Right of the gearbox in a dredging head, an auger pushes silt toward a duct that leads to the pump, and this part keeps out whatever the pump can't pass, which is anything thicker than about 14 mm. It lies inside a round steel cover of 100 mm inner radius and 4 mm wall, over an opening 60 mm wide, from 67 to 127 mm right of the head's middle, and 126 mm long round the cover, centred 24 degrees below the rear horizontal. A paddle on the auger sweeps past at 92 mm radius, 60 times a minute, out to 115 mm from the middle, and beyond that the auger's flight does at 90 mm radius; a bolted grille guards the head's front, rags and grit are common, the part must come out for replacement, and 50 are needed a year.

Between the cover at 100 mm and the paddle at 92 there is room for a 6 mm plate and 2 mm of clearance. So it is S355 sheet, cut on the laser and rolled to the cover's curve.

Three slots of 14 × 116 mm run the way the paddle moves. A cross bar would give a rag something to hang on, so there is none; the bars between the slots are 8 mm wide. The slots open 3 × 14 × 116 = 4,870 mm² and lie wholly over the duct's opening.

The plate reaches well past the opening, over 129 degrees and 90 mm of width, which makes room for three M6 threads beside the slots. They are tapped in the plate itself and take screws from outside the cover, so no head stands in the paddle's way. With the grille unbolted and the screws out, the plate slides round the auger and out at the front.

The model, in CadQuery:

```python
"""Right sieve. The origin lies in the head's middle plane, level with the inside of the plate's lower edge. There X runs along the curve toward the rear,
and Z points away from the auger's axis; right is -Y. Angles count from the front, over the top."""

import math
import cadquery as cq

SHROUD_R = 100
SLOT_W = 14
SIEVE_T, SIEVE_ACROSS, SIEVE_FROM, SIEVE_TO = 6, (62, 152), 249, 120
SIEVE_Y = 97
SIEVE_MIDDLE = 204
SIEVE_SLOT_L = 116
SIEVE_SLOTS = 3
SIEVE_PITCH = 22
SIEVE_SCREWS = [(126, 72), (243, 144), (190, 144)]  # angle and y


def polar(r, degrees):
    """X and Z from the auger's axis, with the plate's lower edge straight above it."""
    turned = math.radians(degrees - SIEVE_FROM + 90)
    return r * math.cos(turned), r * math.sin(turned)


def k_factor(t, radius):
    return 0.38 if radius <= t else 0.43 if radius <= 3 * t else 0.5


def allowance(t, radius, angle):
    return math.radians(abs(angle)) * (radius + k_factor(t, radius) * t)


SIEVE_R = SHROUD_R - SIEVE_T
SIEVE_ROWS = [SIEVE_Y + (k - (SIEVE_SLOTS - 1) / 2) * SIEVE_PITCH for k in range(SIEVE_SLOTS)]


def ring_sector(inner, outer, start, end, y, width):
    middle = (start + end) / 2
    return (
        cq.Workplane("XZ", origin=(0, y, -SIEVE_R))
        .moveTo(*polar(inner, start))
        .lineTo(*polar(outer, start))
        .threePointArc(polar(outer, middle), polar(outer, end))
        .lineTo(*polar(inner, end))
        .threePointArc(polar(inner, middle), polar(inner, start))
        .close()
        .extrude(width / 2, both=True)
    )


def make_left_sieve():
    """The left-hand twin, which is mirrored below. Screws through the cover hold it. Paddle and flight sweep it at every turn, and the water in the
    pump's discharge hose flushes it back when the pump stops."""
    half = SIEVE_SLOT_L / allowance(SIEVE_T, SIEVE_R, 2)
    plate = ring_sector(SIEVE_R, SHROUD_R, SIEVE_TO, SIEVE_FROM, sum(SIEVE_ACROSS) / 2, SIEVE_ACROSS[1] - SIEVE_ACROSS[0])
    for y in SIEVE_ROWS:
        plate = plate.cut(ring_sector(SIEVE_R - 1, SHROUD_R + 1, SIEVE_MIDDLE - half, SIEVE_MIDDLE + half, y, SLOT_W))
    for angle, y in SIEVE_SCREWS:
        x, z = polar(1, angle)
        seat = cq.Plane(origin=(0, y, -SIEVE_R), xDir=(0, 1, 0), normal=(x, 0, z))
        plate = plate.cut(cq.Workplane(seat).circle(6 / 2).extrude(SHROUD_R + 5))  # M6
    return plate


result = make_left_sieve().mirror("XZ")
```
